Left half of the gear housing in a toy's body, split on the centre plane. Positions are (aft, up) from the crank's axis, in mm.

- Fixed 2 × 20 steel pins at (0, 15), (-20, 15) and (11.75, 10.7) carry gears of tip radius 10.5, 10.6 and 8.0. The gear on the crank has 13.0. All end 7.3 out.
- The crank's 7.4 hub turns in the wall. Its arm sweeps a 12 radius from 9.4 out.
- A 2.6 mast on the centre plane, at -20 aft, leaves upward from 25.7.
- The motor, 20.1 high, 15.1 wide and 25 long, has its face at 21.75 aft and its axis 0.5 up. It has a 6 boss in front and a 10 one behind, with terminals 6.6 above and below the axis.
- The body holds the box on 2.4 pegs at (-2, 21.5), (29, 5.5) and (40, -4.5), with shoulders 9.1 out.
- Three 2.3 × 8 tapping screws come through 1.6 lugs of the right half at (-17, -4.5), (24.2, 14.8) and (34, -13.5).
- Four 0.8 lamp wires pass outside and must stay out of the crank.

Tooth load: 12 N at most. 200,000 a year.

Gears must keep their distance, so all axes sit in one rigid ABS moulding, drawn square to the split. Its 1.5 mm wall follows the gears 0.4 to 0.7 mm from their tips. The inner face is 7.6 mm out, which leaves the gears 0.3 mm and holds the motor by its flats.

The pins stand in blind 2.05 mm holes, 2.6 mm deep, in bosses that reach 11.6 mm out. The nearest boss starts 12.7 mm from the crank's axis, just outside the arm's sweep. Each pin reaches 2.4 mm in, of which the lead-in takes 0.4. With all 12 N on one hole, the plastic bears 12 / (2 × 2.0) = 3 MPa.

The crank's hub runs in a 7.6 mm hole. The rim has a half bearing for the mast, and openings for the motor's boss and terminals. Three 5 mm screw bosses rise to the rim, and 2.5 mm holes take the body's pegs.

Outside, three pairs of 2 mm pegs stand 1.7 mm apart, so two wires fit side by side in each layer. The pegs alone would not keep them out of the crank: two wires fill only 1.6 mm of the gap, and its outer end is open. So the wires are laid in taut, and a drop of hot melt over them in each pair holds them there. Two layers lie 1.6 mm high, which leaves 3.2 - 1.6 = 1.6 mm for the melt; it ends no higher than the pegs, and sets before the body closes over the box.

The model, in CadQuery:

```python
"""Left gearbox. x runs aft from the mast's axis, z up from the ground, and the left is -y. The crank's axis is at x 20, z 55.5."""

import math
import cadquery as cq

DRAFT = 0.7
PLAY = 0.2  # running clearance on a moulded diameter
LEAD = 0.4  # lead-in of bores and spigots
GAP = 0.3  # end float
SHAFT, COLLAR = 2, 2.6  # gear pins; the mast, which is thinner only in its pinion
SHAFT_BORE = 2.12  # where gears must keep their distance
PILOT = 1.8
BOSS = 4.6
MODULE = 0.5
SHIFT = 0.3
PINION_Z = 10
WHEEL_Z = 30
MIDDLE_Z = 40
CLUTCH_Z = 50
WORM_R = 2.75
WORM_MESH = 10
WORM_CENTRES = WORM_R + MODULE * WHEEL_Z / 2
MOTOR_D = 20.1
MOTOR_L = 25
MOTOR_TAB_AT = 6.6
MOTOR_TAIL = 10
WIRE = 0.8
WIRE_PITCH = 0.9
CRANK = (20, 55.5)
CRANK_HUB = 7.4


def polar(at, length, angle):
    return at[0] + length * math.cos(math.radians(angle)), at[1] + length * math.sin(math.radians(angle))


def bearing(a, b):
    return math.degrees(math.atan2(b[1] - a[1], b[0] - a[0]))


BOX_IN, BOX_WALL, BOX_ROOM = 7.6, 1.5, 0.6
GEAR_PIN_L, GEAR_PIN_BOSS = 20, 11.6
BOX_OUT, GEAR_END = BOX_IN + BOX_WALL, BOX_IN - GAP
MIDDLE = polar(CRANK, MODULE * (PINION_Z + CLUTCH_Z) / 2, 90)
ROTOR_GEAR = polar(MIDDLE, MODULE * MIDDLE_Z, 180)
WHEEL_ANGLE = -20
WORM_GEAR = polar(MIDDLE, MODULE * (PINION_Z + MIDDLE_Z) / 2, WHEEL_ANGLE)
BODY_MOTOR = (WORM_GEAR[0] + WORM_MESH, 0, WORM_GEAR[1] - WORM_CENTRES)
GEAR_PINS = [WORM_GEAR, MIDDLE, ROTOR_GEAR]
BOX_SCREWS = [(3, 51), (44.2, 70.3), (54, 42)]
WIRE_CLIPS = [((62, 62), 160), ((35, 71.5), 165), ((6, 75.5), 180)]
CLIP_PEG = 2
CLIP_H = 3.2  # a drop of hot melt, no higher than this, holds the lamp wires in each pair
BOX_POSTS = [(18, 77), (49, 61), (60, 51)]
BOX_PEG = 2.4
MAST_PINION_TOP = 81.2
MAST_SEAT = 84.6


def side(y):
    """The plane y to the left of the middle: its x and y are the toy's x and z."""
    return cq.Workplane("XZ", origin=(0, -y, 0))


def box(x0, x1, y0, y1):
    x0, x1, y0, y1 = *sorted((x0, x1)), *sorted((y0, y1))
    return [(x0, y0), (x1, y0), (x1, y1), (x0, y1)]


def about(at, length, width):
    return box(at[0] - length / 2, at[0] + length / 2, at[1] - width / 2, at[1] + width / 2)


def stroke(a, b, width):
    way = bearing(a, b) + 90
    return [polar(a, width / 2, way), polar(a, -width / 2, way), polar(b, -width / 2, way), polar(b, width / 2, way)]


def inset(corners, by):
    """The outline with every side moved in."""
    turn = math.copysign(1, sum(a[0] * b[1] - b[0] * a[1] for a, b in zip(corners, corners[1:] + corners[:1])))
    out = []
    for a, b, c in zip(corners[-1:] + corners, corners, corners[1:] + corners[:1]):
        bend = (bearing(b, c) - bearing(a, b) + 180) % 360 - 180
        out.append(polar(b, by / math.cos(math.radians(bend / 2)), bearing(a, b) + bend / 2 + 90 * turn))
    return out


def pad(plane, corners, depth, taper=DRAFT):
    return plane.polyline(corners).close().extrude(depth, taper=taper)


def pegs(plane, spots, d, depth, taper=DRAFT):
    """Round bosses or holes, d across on the plane."""
    return plane.pushPoints(spots).circle(d / 2).extrude(depth, taper=taper)


def housing_radius(teeth, shift):
    return MODULE * (teeth / 2 + 1 + shift) + BOX_ROOM + BOX_WALL


def gearbox_form(wall=0):
    """The left half; with a wall, the room in it."""
    past, (mx, _, mz) = float(wall > 0), BODY_MOTOR
    depth, grow = BOX_OUT - wall + past, wall - BOX_WALL
    form = pad(side(-past), inset(about((mx + MOTOR_L / 2, mz), MOTOR_L + 0.25, MOTOR_D + 0.25), grow), depth, 0.6)
    for at, teeth, shift in ((CRANK, CLUTCH_Z, -SHIFT), (MIDDLE, MIDDLE_Z, -SHIFT), (ROTOR_GEAR, MIDDLE_Z, SHIFT), (WORM_GEAR, WHEEL_Z, 0)):
        form = form.union(pegs(side(-past), [at], 2 * (housing_radius(teeth, shift) - wall), depth))
    for corners in (
        stroke(CRANK, ROTOR_GEAR, 14),
        stroke(MIDDLE, ROTOR_GEAR, 12),
        box(CRANK[0], mx - BOX_WALL, mz - 5, mz + 8),
        box(-3.9, 3.9, MIDDLE[1], MAST_PINION_TOP + GAP),
    ):
        form = form.union(pad(side(-past), inset(corners, grow), depth))
    return form


half = gearbox_form().union(pad(side(0), box(-3, 3, MAST_PINION_TOP + 1, MAST_SEAT), 3))

# Round-ended lugs, from their roots at the housing out past the screws
for at, root in zip(BOX_SCREWS, (CRANK, (WORM_GEAR[0] + 8, BODY_MOTOR[2] + 8), (BOX_SCREWS[2][0], BODY_MOTOR[2]))):
    way, width = bearing(at, root), BOSS + 0.4
    half = half.union(
        side(0).pushPoints([polar(at, 3.5 / 2, way)]).slot2D(3.5 + width, width, way).extrude(BOX_IN, taper=DRAFT)
    )

half = half.union(pegs(side(BOX_OUT), GEAR_PINS, BOSS, GEAR_PIN_BOSS - BOX_OUT)).cut(gearbox_form(BOX_WALL))

# Half seats in the rim for the mast, the motor's boss and its terminals
mx, _, mz = BODY_MOTOR
half = (
    half.cut(cq.Workplane("XY", origin=(0, 0, MAST_PINION_TOP)).circle((SHAFT_BORE + COLLAR - SHAFT) / 2).extrude(5))
    .cut(pad(side(-1), about((mx - 1, mz), 4, 2 * WORM_R + 1.8), 4.6, 1))
    .cut(pad(side(-1), about((mx + MOTOR_L + 1, mz), 4, 2 * MOTOR_TAB_AT + 3), MOTOR_TAIL / 2 + 1.3, 1))
)

clips = [polar(at, (WIRE + WIRE_PITCH + CLIP_PEG) / 2, way + turn) for at, way in WIRE_CLIPS for turn in (90, -90)]
half = half.union(pegs(side(BOX_OUT), clips, CLIP_PEG, CLIP_H))

half = (
    half.cut(pegs(side(GEAR_END), GEAR_PINS, SHAFT + 0.05, GEAR_PIN_L / 2 + PLAY - GEAR_END, 0))
    .cut(pegs(side(BOX_IN), GEAR_PINS, SHAFT + 0.05 + 2 * LEAD, LEAD + 0.1, 45))
    .cut(pegs(side(BOX_IN), [CRANK], CRANK_HUB + PLAY, BOX_WALL, 0))
    .cut(pegs(side(BOX_IN), BOX_POSTS, BOX_PEG + 0.1, BOX_WALL, 0))
    # For thread-forming screws, from the mouth on the plane
    .cut(pegs(side(0), BOX_SCREWS, PILOT + 0.04, BOX_IN, 0.5))
)

result = half
```
